A 27 g indoor drone with a 15 g payload hangs on four direct-driven propellers. This one turns anticlockwise, seen from above.

- It must lift at least 10.5 g, with as much reserve as possible, at about 24,000 rpm and no more than the motor's rated 0.68 mN m.
- It fits a hardened steel shaft, 0.8 mm across, which stands 3.5 mm out of the motor's top face (the datum). The motor is 7 mm across and does not turn, so nothing may rub on it.
- Everything must stay within 28 mm of the shaft's axis, clear of the neighbouring propellers and the frame's pins.
- Students push it on and pull it off by hand, without glue or tools, and it must not fly off.
- It will hit walls and people, at 10 to 35 °C.
- 20,000 a year.

At a given speed, the torque of a propeller of the same shape grows with the fifth power of its diameter. One that filled the 28 mm radius would take about 1.5 mN m at 24,000 rpm, so I don't fill it. Two blades reaching 23.3 mm should take about 0.6 mN m at 24,000 rpm and give 12 to 15 g, to be measured.

The blades are about 8 mm wide at a third of the radius and narrow toward the tip. Their angle falls from about 20° there to 8° near the tip, because the outer part moves faster. They are cambered by 7.5% of the chord.

PA6 bends in a knock where a brittle plastic would snap. Each blade weighs about 0.1 g and pulls with some 7 N, under 3 MPa at the root. Edges 0.3 mm thick still fill in the mould.

The hub's bore is 0.75 mm, a press fit held to ±0.03 mm, with a lead-in. It is 3 mm deep and bottoms on the shaft's end, which leaves 0.5 mm above the motor. The gate is on top of the hub, on the axis, so both blades fill alike. Its stub is cut off inside a shallow dimple.

The part in build123d (millimetres):

```python
"""Anticlockwise propeller; z = 0 is the hub's underside, 0.5 mm above the motor's top face."""

import functools
from build123d import *

ON_Z = (Align.CENTER, Align.CENTER, Align.MIN)
HUB_D, HUB_H, HUB_ROUND = 3.8, 3.7, 0.5
HUB_BORE, HUB_DEPTH, HUB_LEAD_IN = 0.75, 3, 0.2  # a press fit on the 0.8 shaft, whose end stops on the bore's floor
GATE_D, DIMPLE_D, DIMPLE_H = 1.2, 1.8, 0.15  # the sprue is cut off in a dimple on the hub
CAMBER, BLADE_EDGE = 0.075, 0.3  # of the chord; thickness of the edges
BLADE = (  # radius, leading edge y and z, trailing edge y and z, thickness
    (1, 1.3, 2.5, -1.3, 1.2, 1),
    (3, 2.4, 2.9, -2.1, 0.95, 0.9),
    (5, 3.35, 3.15, -3.2, 0.6, 0.8),
    (7.5, 3.85, 3.15, -4.2, 0.3, 0.75),
    (10, 4.1, 3, -4, 0.4, 0.7),
    (13, 4.1, 2.8, -3.3, 0.8, 0.7),
    (16, 3.8, 2.6, -2.6, 1.2, 0.65),
    (19, 3.25, 2.35, -1.95, 1.5, 0.6),
    (21.2, 2.55, 2.2, -1.55, 1.65, 0.6),
    (22.5, 1.65, 2.05, -1.35, 1.7, 0.6),
    (23.3, 0.2, 1.9, -1.2, 1.75, 0.5),
)


def blade_line(row, side=0):
    """Points across a blade from its leading edge: the mean line, or the upper (1) or lower (-1) face."""
    x, lead_y, lead_z, trail_y, trail_z, thick = row
    points = []
    for t in (0, 0.12, 0.35, 0.65, 0.88, 1):
        bow = 4 * t * (1 - t)
        skin = (BLADE_EDGE + (thick - BLADE_EDGE) * bow ** 0.6) / 2
        points.append((x, lead_y + (trail_y - lead_y) * t, lead_z + (trail_z - lead_z) * t + bow * CAMBER * (lead_y - trail_y) + side * skin))
    return points


def blade_section(row):
    upper, lower = blade_line(row, 1), blade_line(row, -1)
    with BuildLine(mode=Mode.PRIVATE) as rim:
        Spline(*upper)
        Line(upper[-1], lower[-1])
        Spline(*lower[::-1])
        Line(lower[0], upper[0])
    return Face(rim.wire())


@functools.cache
def make_anticlockwise_propeller():
    with BuildPart(mode=Mode.PRIVATE) as blade:
        loft([blade_section(row) for row in BLADE])
    with BuildPart(mode=Mode.PRIVATE) as propeller:
        Cylinder(HUB_D / 2, HUB_H, align=ON_Z)
        fillet(propeller.edges().group_by(Axis.Z)[-1], HUB_ROUND)
        with PolarLocations(0, 2):
            add(blade.part)
        Cylinder(HUB_BORE / 2, HUB_DEPTH, align=ON_Z, mode=Mode.SUBTRACT)
        Cone(HUB_BORE / 2 + HUB_LEAD_IN, HUB_BORE / 2, HUB_LEAD_IN, align=ON_Z, mode=Mode.SUBTRACT)
        with BuildSketch(Plane.XZ):
            Polygon((GATE_D / 2, HUB_H), (GATE_D / 2, HUB_H - DIMPLE_H), (DIMPLE_D / 2 - DIMPLE_H, HUB_H - DIMPLE_H), (DIMPLE_D / 2, HUB_H), align=None)
        revolve(axis=Axis.Z, mode=Mode.SUBTRACT)
    return propeller.part


result = make_anticlockwise_propeller()
```
